A robot joint needs a piece that joins its gear's output to the next link and can be released from outside. Heights are from the link's end face, positive into the joint.
- Link: 112 mm bore, 2 mm deep, whose floor is the seat. Inside the seat the link is open, 90 mm across and clear to 7.7 mm below the face. Ten M4 hexagon screws with 9 mm washers already stand in it, on a 100 mm circle at ±30°, ±60°, ±90°, ±120° and ±150°; a thin spanner reaches them from the side.
- An M3 lock screw comes in at 180°, 5 mm below the face, to a radius of 42 mm.
- Gear ring: 85 mm across, face at +3.5 mm, sixteen M4 threads on a 77 mm circle.
- Joint housing: 116 mm across, turning, from +6.5 mm.
- Centre: a 15.04 mm wire tube, shouldered at −0.5 mm, and a 28 × 4 mm shaft seal above that.
- Torque: 150 N m driven, 200 N m braked.

Quantity: 9,000 a year.

The screws are in place before this piece arrives, so it gets keyholes: a 9.4 mm opening passes each washer, and a 12° twist brings a 4.5 mm slot under it. Tightened to 4.4 kN each, ten screws hold 10 × 4,400 × 0.12 × 0.05 = 264 N m by friction.

I turn it from 7075-T6 and mill the keyholes. Under a washer about 36 mm² remains, so the pressure is 122 MPa, a quarter of the alloy's yield. The 111.9 mm spigot keeps 1.25 mm of wall outside the openings.

Only the spigot's face seats; the rim stands 0.2 mm clear, so the two faces cannot fight. A collar reaches down 7.5 mm and has a 3.1 mm hole for the lock screw. The web under the gear is 5.5 mm thick, with the screw heads inside the collar. A central boss gives the wire tube 5.5 mm of press length, and the seal has its own pocket above.

The model, in build123d:

```python
"""Large output flange. The link's end face lies at z = -65.5, and z rises into the joint."""

import math
from types import SimpleNamespace
from build123d import *

SHOULDER_OUT = 135.85
EDGE = 0.3
BOARD_T = 1.6
PLATE_T = 1.52
STANDOFF = 10
PIN_HOLE = 10.3
PIN_CLEAR = 0.8
LINING_T, SHIM_T = 0.5, 0.3  # the brake's dry linings, and the shim that sets its spring
DISC_Z = 4.8
MAGNET_TOP = 11
WAVE_H = 1
SCARF = 60
LOCK_SCREW = 5
RIM_RELIEF = 0.2  # a flange seats on its spigot's face, under the screws, and its rim stands clear of the seam's face
COLLAR_H, LOCK_HOLE = 7.5, 3.1  # the flange's collar that the screw enters


class Module(SimpleNamespace):
    """The sizes of one joint module, and the levels along its axis that follow from them."""

    __hash__ = object.__hash__

    def __init__(j, **sizes):
        super().__init__(**sizes)
        j.spigot_d = j.pilot_d - j.play
        j.collar_d = j.ring_d + 4.4
        j.plate_d = j.gear_d - 0.4
        j.rim_top = j.lip - j.out
        j.gear_z = 3.5 - j.out
        j.gear_top = j.gear_z + j.gear_h
        j.cam_z = j.gear_z + 1
        j.cam_top = j.cam_z + j.ring_h + 1
        j.seal_z = j.gear_z - j.seal_w
        j.boss_d = j.seal_d + 3
        j.axle_low = -j.out - j.spigot - j.seal_w
        j.scarf_y = round(polar(j.r - 2, SCARF)[1], 1)
        j.floor = j.gear_top + j.plate_t
        j.stack_z = j.floor + 1.5 + j.coil_h
        j.stack_top = j.stack_z + j.stack_h
        j.ceiling = j.stack_top + j.coil_h + 1.5
        j.deck = j.ceiling + j.web
        j.lower_bearing = j.floor - 1.5 - j.bearing_w
        j.seat_top = j.ceiling + j.bearing_w + WAVE_H
        j.board_top = j.board_z + BOARD_T
        j.star_z = j.board_z - 6.5
        j.star_top = j.star_z + j.star_t
        j.thrust_z = j.star_top + LINING_T
        j.clip_z = j.thrust_z + j.thrust_t + SHIM_T + j.slip_h
        j.journal_top = j.star_top
        j.shaft_top = j.board_top + DISC_Z - 0.5
        j.key = j.shaft_d / 2 - j.flat
        j.pin_top = j.star_z - PIN_CLEAR
        j.pin_seat = j.pin_top - PIN_HOLE
        j.lead_r = j.stator_d / 2 - 3.5
        j.plate_z = j.board_top + STANDOFF
        j.plate_top = j.plate_z + PLATE_T
        j.window_w = 0.7 * j.r
        j.axle_journal = j.axle_seat + 0.005
        j.magnet_hub = j.axle_seat + 5
        j.steady_z = j.board_top + MAGNET_TOP + 0.3
        j.steady_race = (j.axle_seat + j.steady_d) / 2
        j.axle_top = j.steady_z + j.steady_w
        j.bush_hole = j.steady_d + 3
        j.bush_bore = j.axle_bore - 0.4
        j.bush_top = j.axle_top + 1.8
        j.seam = [polar(j.seam_pcd / 2, side * a) for side in (1, -1) for a in j.seam_angles]
        j.gear_holes = [polar(j.gear_pcd / 2, j.gear_phase + 360 * k / j.gear_n) for k in range(j.gear_n)]
        j.ring_holes = [polar(j.ring_pcd / 2, 360 * (k + 0.5) / j.ring_n) for k in range(j.ring_n)]
        j.pin_at = polar(j.pin_r, j.pin_angle)
        j.posts = j.tall_posts + j.short_posts
        j.wells = [(*p, j.plate_top + j.extension) for p in j.tall_posts] + [(*p, j.plate_top) for p in j.short_posts]


def polar(r, angle):
    return r * math.cos(math.radians(angle)), r * math.sin(math.radians(angle))


def heading(spot):
    return math.degrees(math.atan2(spot[1], spot[0]))


LARGE = Module(
    name="Large", r=58, wall=2.5, out=65.5, port=SHOULDER_OUT - 65.5, mouth=-59, rim=36, blend=26, ribs=(66, 82, 98, 114),
    cap=[(-55.5, 42, 57.8, 63.8), (-54.5, 53.5, 57.4, 65.6), (-44, 57.5, 52, 66.3), (-16, 68, 40, 68), (20, 68, 22, 68)],  # hoops: x, z at the back; x, z at the port
    m=4, seam_pcd=100, seam_angles=(30, 60, 90, 120, 150), seam_screw=14, washer=(9, 0.8), lip=3, spigot=2, play=0.1, twist=12, lock_screw=16,  # seam
    pilot_d=112,  # the seam's pilot bore; the spigot in it keeps a wall of 0.8 or more beside the keyholes
    gear_d=110, gear_h=34, gear_pcd=102, gear_n=12, gear_phase=0, gear_screw=35, hat=3, flex_d=62,  # strain wave gear, size 25
    ring_d=85, ring_h=10, ring_pcd=77, ring_n=16, ring_screw=12, plate_t=3, cam_bore=24, flat=1,
    nose_d=22, seal_d=28, seal_w=4,  # lip seal on the motor shaft's nose
    stator_d=82, rotor_d=54, slots=18, poles=20, stack_h=24, coil_h=6, web=3.5,  # motor
    bearing="6805", shaft_d=25, bearing_d=37, bearing_w=7, race_d=28.8, rotor_bore=27, shaft_bore=19,
    shaft_ring=(24.4, 27.9, 1.2), plate_ring=(33.4, 38, 1.2),  # snap rings of the fixed bearing: bore, outside, thickness
    axle_d=17.462, axle_bore=12.5, axle_seat=15, steady="6702", steady_d=21, steady_w=4,  # axle, and the bearing that steadies it
    star_t=1.52, star_bore=29, star_play=0.3, arms=3, arm=(8.5, 3), arm_lean=38, arm_fillet=10,  # brake star
    slip_d=38, thrust_t=1.52, shim_d=35, slip_h=2.2, clip=(23.9, 1.2), pin_r=44, pin_angle=155, guide_wall=2.5, key_angle=120, cap_screw=8,
    board_z=33, tall_posts=[(35.5, 35.5), (35.5, -35.5)], short_posts=[(-34.5, 34.5), (-34.5, -34.5)], extension=12,
    disc_d=50, reader_angle=180, head_angle=90, board_r=54, board_trim=1.2, board_w=80, board_bore=34, notch=(44, 20),
    plugs={"J1": (35, -6.5, 90), "J2": (35, 6.5, 90), "J3": (33, 25.2, 90), "J4": (42.5, 21.5, 90), "J5": (39, -20, 90), "J9": (34.5, 16.5, 180)},  # axle power, port power, axle bus, port bus, motor, fused outlet
)


def contour(z, *steps, bore=False, edge=EDGE):
    """(r, z) along a turned face from z upward; a step is (diameter, up to z). Outside corners are chamfered."""
    way, points = (1 if bore else -1), []
    for k, (d, top) in enumerate(steps):
        low, high = (edge if n in (-1, len(steps)) or way * (steps[n][0] - d) > 3 * edge else 0 for n in (k - 1, k + 1))
        points += [(d / 2 + way * low, z)] * bool(low) + [(d / 2, z + low), (d / 2, top - high)] + [(d / 2 + way * high, top)] * bool(high)
        z = top
    return points


def half_section(outside, inside=None):
    """The sketch that a turned piece is revolved from."""
    inside = inside or [(0, outside[0][1]), (0, outside[-1][1])]
    return outline([*outside, *inside[::-1]], Plane.XZ)


def outline(corners, plane=Plane.XY):
    """A sketch through corners (x, y) or (x, y, radius)."""
    with BuildSketch(plane) as sketch:
        Polygon(*[c[:2] for c in corners], align=None)
        for radius in {c[2] for c in corners if len(c) > 2}:
            fillet([v for v in sketch.vertices() if any(c[2:] == (radius,) and math.dist(c[:2], (v.X, v.Y)) < 1e-4 for c in corners)], radius)
    return sketch.sketch


def ring(bore, outside, height, z=0):
    with BuildPart() as piece:
        with BuildSketch(Plane.XY.offset(z)):
            Circle(outside / 2)
            Circle(bore / 2, mode=Mode.SUBTRACT)
        extrude(amount=height)
    return piece.part


def lock_hole(j, face=0):
    """The hole in a flange's collar. The lock screw in it clocks the seam while its screws are tightened, and carries no torque"""
    with BuildPart() as cutter:
        with Locations((-j.collar_d / 2, 0, face - LOCK_SCREW)):
            Cylinder(LOCK_HOLE / 2, 10, rotation=(0, 90, 0))
    return cutter.part


def keyholes(j):
    """Each passes a screw's head and washer, and takes its shank after the twist."""
    with BuildSketch() as sketch:
        for x, y in j.seam:
            angle = heading((x, y))
            with BuildLine(mode=Mode.PRIVATE):
                path = CenterArc((0, 0), j.seam_pcd / 2, angle, j.twist)
            SlotArc(path, j.m + 0.5)
            with Locations(polar(j.seam_pcd / 2, angle + j.twist)):
                Circle(j.washer[0] / 2 + 0.2)
    return sketch.sketch


def flange_profile(j):
    """Inside: the collar's bore, the axle's seat, the shaft seal's pocket and the gear's recess."""
    low, face, top = -j.out - COLLAR_H, -j.out - j.spigot, j.gear_z + 1.5
    return (contour(low, (j.collar_d, face), (j.spigot_d, RIM_RELIEF - j.out), (2 * j.r, j.rim_top), (j.ring_d + 4, top)),
            contour(low, (j.ring_d, j.axle_low), (j.axle_seat, j.seal_z), (j.seal_d, j.gear_z), (j.ring_d, top), bore=True, edge=0.2))


j = LARGE

with BuildPart() as piece:
    revolve(half_section(*flange_profile(j)), Axis.Z)
    add(ring(j.boss_d, j.ring_d, j.seal_w, j.axle_low), mode=Mode.SUBTRACT)  # room for the screws' heads, round the axle's boss
    extrude(Pos(0, 0, j.rim_top) * keyholes(j), amount=-j.lip - j.spigot, mode=Mode.SUBTRACT)
    with Locations(*[(*p, j.gear_z) for p in j.ring_holes]):
        Hole(j.m / 2 + 0.2)
    add(lock_hole(j, -j.out), mode=Mode.SUBTRACT)

result = piece.part
```
